Folded trousers, up to 15 N, hang overnight over this bar between the two posts of a clothes valet. The posts' axes are 424 mm apart, and from 618 to 658 mm above the floor each is a plain 20 mm cylinder, with two holes for glued 6 x 30 mm dowels facing the bar at 632 and 646 mm; 12 mm of each dowel sits in the post. The bar must give 350 mm of free width, keep trousers that hang 550 mm below its top off the floor, have no sharp edges against the cloth, and help stop the posts leaning sideways (2,000 a year).

Strength hardly matters here: 15 N at mid-span gives 15 x 404 / 4 = 1.5 Nm, or 0.7 MPa in the bar I choose. The dowels set its depth. They are 14 mm apart, and a 30 mm bar on edge leaves about 5 mm of wood above and below their holes and fits the 40 mm plain length. That depth also gives the joint its grip against sideways lean.

The bar is a beech moulding, 15 mm thick, with all four edges eased to 1.5 mm for the cloth. Its top lies at 654 mm, so the trousers clear the floor by 104 mm.

Flat ends would touch a round post only along a line, so each end is hollowed to a 10 mm radius and bears across its full thickness. That leaves 404 mm free. The dowel holes are 6.1 mm across and 19 mm deep, with 1 mm spare for glue.

The part in CadQuery (millimetres):

```python
"""Trouser rail. z = 0 is its lower edge, 624 mm above the floor."""

import cadquery as cq

POST_CENTRES = 424
POST_X = POST_CENTRES / 2
EASE = 1.5  # radius of eased edges
END_ROOM = 1  # beyond the end of each dowel
DOWEL_L = 30
DOWEL_HOLE = 6.1
DOWEL_IN_POST = 12
DOWEL_PITCH = 14
NECK_R = 10
RAIL_T, RAIL_H = 15, 30
DOWEL_ZS = [(RAIL_H - DOWEL_PITCH) / 2, (RAIL_H + DOWEL_PITCH) / 2]
RAIL_DOWEL_DEPTH = DOWEL_L - DOWEL_IN_POST + END_ROOM

posts = (
    cq.Workplane("XY")
    .pushPoints([(-POST_X, 0), (POST_X, 0)])
    .circle(NECK_R)
    .extrude(RAIL_H)
)

dowel_holes = (
    cq.Workplane("YZ", origin=(POST_X - NECK_R - RAIL_DOWEL_DEPTH, 0, 0))
    .pushPoints([(0, z) for z in DOWEL_ZS])
    .circle(DOWEL_HOLE / 2)
    .extrude(RAIL_DOWEL_DEPTH + NECK_R)
)

rail = (
    cq.Workplane("XY")
    .box(POST_CENTRES, RAIL_T, RAIL_H, centered=(True, True, False))
    .edges("|X")
    .fillet(EASE)
    .cut(posts)
    .cut(dowel_holes)
    .cut(dowel_holes.mirror("YZ"))
)

result = rail
```
